Where a servo's flat lead leaves the case, this part keeps it from chafing and kinking, and stays put when the lead is tugged. The lead has three cores of 1.4 mm side by side, 4.2 x 1.4 mm in all; the opening, centred on it, is 5.6 mm wide and 2.4 mm high once the two case halves are screwed together, and its wall reaches from the outer face 1.7 mm inward at the floor and sides, but only 0.8 mm at the roof, and the floor starts 0.2 mm in; outside, the boot may stand out 6.8 mm before it passes the mounting tabs. It is threaded on the lead before soldering, 200,000 times a year.

The boot must bend with the lead and be squeezed by the case, so it is moulded in soft TPE.

Its neck is 5.6 mm wide but 2.8 mm high, in an opening of 2.4 mm. Closing the case squeezes it by 0.4 mm, which presses it onto the lead, but only over the 0.6 mm where roof and floor face each other; further in, the neck has room above it. A 7.0 x 4.3 mm flange outside and a 7.0 mm wide keeper inside trap the wall between them, so a tug can't pull the boot through. The neck is 1.75 mm long, 0.05 mm more than the wall.

Outside, a nose tapers from 6.0 x 3.3 to 5.7 x 2.7 mm and ends 5.7 mm from the case, inside the tabs. It spreads the bend over its length.

The passage fits the lead at the inner end, 4.2 x 1.4 mm, and opens by 0.15 mm toward the tip. That is the draft for the slide which forms it, and it eases threading.

The part in build123d (millimetres):

```python
"""Cable boot. Origin: on the lead's axis, in the outer face of the case."""

import math
from build123d import *

CUT = Mode.SUBTRACT
CASE_L = 41.0
DRAFT = 0.5
BASE_L = 40.6
BASE_WALL = 1.5
STEP_R = 0.25
BLEND_R = 0.2
BOOT_L = 5.7
FLANGE_T = 1.4
KEEPER_T = 0.9
FLANGE, NOSE_ROOT, NOSE_TIP = (7.0, 4.3, 1.3), (6.0, 3.3, 1.0), (5.7, 2.7, 0.9)
NECK = (5.6, 2.8, 0.3)
KEEPER = (7.0, 2.8, 0.3)
NECK_L = (CASE_L - BASE_L) / 2 + BASE_WALL + 0.05
PASSAGE_L = BOOT_L + NECK_L + KEEPER_T
CORE_D = 1.4
LEAN = math.tan(math.radians(DRAFT))


def boot_section(sizes, x, z=0.0):
    with BuildSketch(Plane.YZ.offset(x)) as outline:
        with Locations((0, z)):
            RectangleRounded(*sizes)
    return outline.sketch


def boot_mouth():
    """The passage fits the flat lead at the inner end, and opens to this at the tip."""
    with BuildSketch(Plane.YZ.offset(-BOOT_L)) as outline:
        SlotOverall(3 * CORE_D + 2 * PASSAGE_L * LEAN, CORE_D + 2 * PASSAGE_L * LEAN)
    return outline.sketch


with BuildPart() as boot:
    extrude(boot_section(FLANGE, -FLANGE_T), FLANGE_T)
    fillet(boot.edges().group_by(Axis.X)[0], STEP_R)
    loft([boot_section(NOSE_ROOT, -FLANGE_T), boot_section(NOSE_TIP, -BOOT_L)])
    fillet(boot.edges().group_by(Axis.X)[0], STEP_R)
    fillet(boot.faces().filter_by(Plane.YZ).sort_by(Axis.X)[1].inner_wires()[0].edges(), BLEND_R)
    extrude(boot_section(NECK, 0), NECK_L)
    extrude(boot_section(KEEPER, NECK_L), KEEPER_T)
    extrude(boot_mouth(), PASSAGE_L, taper=DRAFT, mode=CUT)

result = boot.part
```
